We need the front cover piece between a robot's round body and its wider base. Heights start at the piece's lower edge.

At 74 mm it meets the body shell edge to edge: ABS, 436 mm outside diameter, 3 mm thick. The joint must vanish under one coat of paint. At the rear it ends on the plane 43 mm ahead of the body's axis, where another cover continues the outline: radius 242 at the foot, narrowing to 218 at the top through a hollow curve of 90 mm radius.

Just below the foot, on the centre line, a laser scanner's window reaches 238 mm ahead of the axis. Liquid running down the cover must drip at least 10 mm in front of it. Inside, a deck of 234 mm radius fills the lowest 4 mm.

The piece hangs from the shell and takes only a hand's push. 300 a year, and no steel mould for anything over 300 mm.

Almost half a metre wide and wanted 300 times a year, this is a thermoformed piece: ABS, 3 mm, the same material and thickness as the shell. The two can then be butt welded, dressed and painted together.

The plain outline would put the drip edge at 242 mm, only 4 mm ahead of the scanner's window. So a hood swells out over the scanner, part of a sphere of 160 mm radius. It brings the foot forward to about 250 mm on the centre line, and liquid falls some 12 mm clear. A 20 mm blend leads it into the waist, which lets the hot sheet follow the tool and leaves no groove for dirt.

Waist and hood both narrow upward, so the piece lifts off its tool without a loose section. Top and bottom are trimmed open, and the rear edges are cut on the plane where the other cover begins.

CAD program (build123d, mm):

```python
"""Front waist. Heights in the constants are above the floor; the finished piece has its lower edge at z = 0."""

from math import atan2, tan
from build123d import *

cover_t = 3
base_r = 270
slot_top = 286
slot_y = -43
waist_top = 360
waist_path = [(265.7, 247), (220, 321, 90), (217.4, 372, 3), (0, 372)]
hood_r, hood_centre, hood_blend = 160, (0, -97, 238), 20


def path_edges(path, t, shift):
    """Lines and arcs along a path, at the depth shift in a wall of thickness t."""
    corners = [Vector(*p[:2]) for p in path]
    ways = [(b - a).normalized() for a, b in zip(corners, corners[1:])]
    lefts = [Vector(-w.Y, w.X) for w in ways]
    here, edges = corners[0] + lefts[0] * shift, []
    for k, corner in enumerate(path[1:-1]):
        a, b = ways[k], ways[k + 1]
        turn = atan2(a.cross(b).Z, a.dot(b))
        r = (corner[2] if len(corner) > 2 else t) + (t - shift if turn > 0 else shift)
        tip = corners[k + 1] + (lefts[k] + lefts[k + 1]) * (shift / (1 + a.dot(b)))
        start, end = tip - a * (r * tan(abs(turn) / 2)), tip + b * (r * tan(abs(turn) / 2))
        edges += [Edge.make_line(here, start), Edge.make_tangent_arc(start, a, end)]
        here = end
    return [*edges, Edge.make_line(here, corners[-1] + lefts[-1] * shift)]


def full_section(path, t, shift):
    """All that lies between a path and the axis."""
    edges = path_edges(path, t, shift)
    corners = [edges[-1] @ 1, Vector(0, (edges[-1] @ 1).Y), Vector(0, (edges[0] @ 0).Y), edges[0] @ 0]
    return Face(Wire(edges + [Edge.make_line(a, b) for a, b in zip(corners, corners[1:]) if (b - a).length > 1e-6]))


def block(x0, x1, y0, y1, z0, z1, mode=Mode.ADD):
    add(Solid.make_box(abs(x1 - x0), abs(y1 - y0), abs(z1 - z0), Plane((min(x0, x1), min(y0, y1), min(z0, z1)))), mode=mode)


def waist_body(inset):
    """The waist, with the hood that swells over the scanner."""
    low, high = waist_path[0][1] + cover_t, waist_path[-1][1] - 2 * cover_t
    with BuildPart() as body:
        revolve(Plane.XZ * full_section(waist_path, cover_t, inset), Axis.Z)
        add(Pos(hood_centre) * Rot(0, 0, 90) * Solid.make_sphere(hood_r - inset))
        block(-300, 300, -300, 300, low, high, Mode.INTERSECT)
        hood = body.faces().filter_by(GeomType.SPHERE)
        fillet([edge for edge in hood.edges() if edge.bounding_box().size.Z > 1], hood_blend + inset)
    return Pos(0, 0, -slot_top) * body.part


outside, inside = waist_body(0), waist_body(cover_t)
with BuildPart() as waist:
    add(outside)
    block(-base_r, base_r, -base_r, slot_y, 0, waist_top - slot_top, Mode.INTERSECT)
    add(inside, mode=Mode.SUBTRACT)

result = waist.part
```
